The undriven end of a 1.3 m brush roller runs on a short stub in a fixed arm. Take the inner face of the arm's bearing as zero, positive outward.

The bearing is a sealed 6001, 12 mm bore and 8 mm wide, behind a 22 mm through-hole that opens inward at −7.9. A dust cap reaches in to +9.3. The roller ends in a half collar of 15 mm bore from −22.6 to −9.1. A clamp, from −22.1 to −9.4, closes it, and its flat pad stands 6 mm from the axis when tight. Clamp and collar must not slip round on the stub.

The other end fixes the roller lengthwise, so this end has to allow for tolerances and for a roller up to 20 K warmer than its frame. Radial load is at most 120 N. Dirty water is everywhere. Make 240 a year.

This end must float, so the shoulder stops 0.8 mm short of the bearing's inner ring. An aluminium roller that is 20 K warmer than its frame grows about 23e-6 × 1,370 × 20 = 0.63 mm, which the gap takes up. That leaves 0.17 mm, too little for the length tolerances of roller and frame, so these are taken up in the collar: with the dust cap off and the clamp loose, slide the stub until its end lies 0.5 mm inside the bearing's outer face, then tighten the clamp. The stub can go only 0.5 mm deeper into the collar than drawn, from −22.1 to the end of the bore at −22.6, so the roller must be made no more than 0.5 mm too long for its frame.

The stub is 303 stainless, turned in one clamping so that its two diameters run true. The clamped part is 14.98 mm, to sit in the 15 mm half collar. A flat is milled 6 mm from the axis, under the clamp's pad and 1 mm past the collar; it stops the stub from turning in the roller. The 12 mm journal is 8.3 mm long and ends 1.8 mm short of the dust cap. It has to slide in the inner ring, but a 6001's bore is 11.992 to 12.000 mm, so a journal of 12.00 mm could bind by up to 0.008 mm. The journal is therefore turned to 12 f6, 11.973 to 11.984 mm, which leaves 0.008 to 0.027 mm of play.

At the collar's edge, 120 N × 13 mm on the flatted section gives about 5.4 MPa. The bearing and the collar set the diameters, not strength.

The model, in CadQuery:

```python
"""Idle stub. Z runs outward from the roller's middle; the bearing's inner face, the brief's zero, lies at Z = 686.1."""

import cadquery as cq

GAUGE_14 = 1.9
JOURNAL_D = 12
UNIT_Y = 696
BEAM_Y = UNIT_Y - GAUGE_14
CRADLE_END = 677
STUB_D = 15
STUB_FLAT = 6
STUB_START = 664
BRUSH_RACE_Y = BEAM_Y - 8


def stub(shoulder, end):
    r, journal = STUB_D / 2 - 0.01, JOURNAL_D / 2 - 0.011  # the journal is 12 f6, to slide in the bearing
    body = (
        cq.Workplane("XZ")
        .polyline([(0, STUB_START), (r - 0.6, STUB_START), (r, STUB_START + 0.6), (r, shoulder), (journal, shoulder),
                   (journal, end - 0.6), (journal - 0.6, end), (0, end)])
        .close()
        .revolve(360, (0, 0), (0, 1))
    )
    flat = cq.Workplane("XY", origin=(STUB_FLAT, 0, STUB_START)).box(
        STUB_D - STUB_FLAT, 2 * r, CRADLE_END + 1 - STUB_START, centered=(False, True, False)
    )
    return body.cut(flat)


result = stub(BRUSH_RACE_Y - 0.8, BEAM_Y - 0.5)
```
